Deionized water at up to 3 bar and 5 l/min passes through a chiller's rear panel here, from a 12 mm bore hose inside to a pipe adapter with an R 1/2 male thread outside. The panel is 1.2 thick with a 27 hole, and two 5.5 holes 40 apart, level with its centre, for M5 screws put in from outside. Fitters tighten the adapter with about 25 N·m and later pull on the hose outside. Behind the panel, another plate begins 17 above the port's axis, and a folded edge 26 to one side. Copper and brass are not allowed in this water. Each chiller has two, so 3,000 are needed a year.

Thread, seat and barb share one axis, so the port is turned from 316 bar, which suits deionized water.

The flange sits behind the panel, where a pull on the outer hose presses it against the sheet. It is 6 thick and tapped M5. Two screws 40 apart take the 25 N·m as 625 N each, or 49 MPa in an M5 core of 12.7 mm². The flange is turned to 50 across, then milled to 30 high, because a full disc would strike the plate 17 above.

Outside, a 26 mm neck stands out 20. It has a parallel Rp 1/2 thread 14 deep in an 18 deep drilling, so the tap has room to run out, and 2.5 of wall remains round the thread.

Inside, the barb is 12.2 with a 13 bead, which grips a 12 hose. The 9 mm bore leaves it a wall of 1.6 and passes 5 l/min at 1.3 m/s.

The part in OpenSCAD (millimetres):

```openscad
// Water port.

$fn = 96;
eps = 0.01;

T = 1.21;
PORT_D = 26;
PORT_OUT = 20;
PORT_FLANGE = [50, 30, 6];
PORT_SCREWS = 40;
R_HALF = 20.955;
BARB_D = 12.2;
BARB_BEAD = 13;
BARB = 24;
WATERWAY = 9;

module disc(d, z0, z1) {
    translate([0, 0, z0]) cylinder(d = d, h = z1 - z0);
}

// Revolves diameters and heights about an upright axis.
module turned(profile) {
    rotate_extrude()
        polygon(concat(
            [[0, profile[0][1]]],
            [for (p = profile) if (p[0] > 0) [p[0] / 2, p[1]]],
            [[0, profile[len(profile) - 1][1]]]
        ));
}

// A hole's profile down the axis, ending in a 118 degree point.
function drilled(d, z0, z1) = [[d, z0], [d, z1], [0, z1 - d / 2 / tan(59)]];

// A hose barb's profile, from its tip up to its root.
function barb(root, tip) = [
    [BARB_D - 1, tip],
    [BARB_BEAD, tip + 3],
    [BARB_BEAD, tip + 5],
    [BARB_D, tip + 5],
    [BARB_D, root]
];

PORT_BACK = -T - PORT_FLANGE[2];  // flange and barb behind the panel
PORT_OUTSIDE = concat(barb(PORT_BACK, PORT_BACK - BARB - 2), [
    [PORT_FLANGE[0], PORT_BACK],
    [PORT_FLANGE[0], -T],
    [PORT_D, -T],
    [PORT_D, PORT_OUT - 0.8],
    [PORT_D - 1.6, PORT_OUT]
]);
PORT_TAP = 14;
PORT_DRILL = [18.65, 18];

difference() {
    intersection() {
        turned(PORT_OUTSIDE);
        cube([60, PORT_FLANGE[1], 100], center = true);
    }
    turned(drilled(PORT_DRILL[0], PORT_OUT, PORT_OUT - PORT_DRILL[1]));
    disc(R_HALF, PORT_OUT - PORT_TAP, PORT_OUT + eps);
    disc(WATERWAY, -40, PORT_OUT);
    for (s = [1, -1])
        translate([s * PORT_SCREWS / 2, 0, -4])
            cylinder(d = 5, h = 14, center = true);
}
```
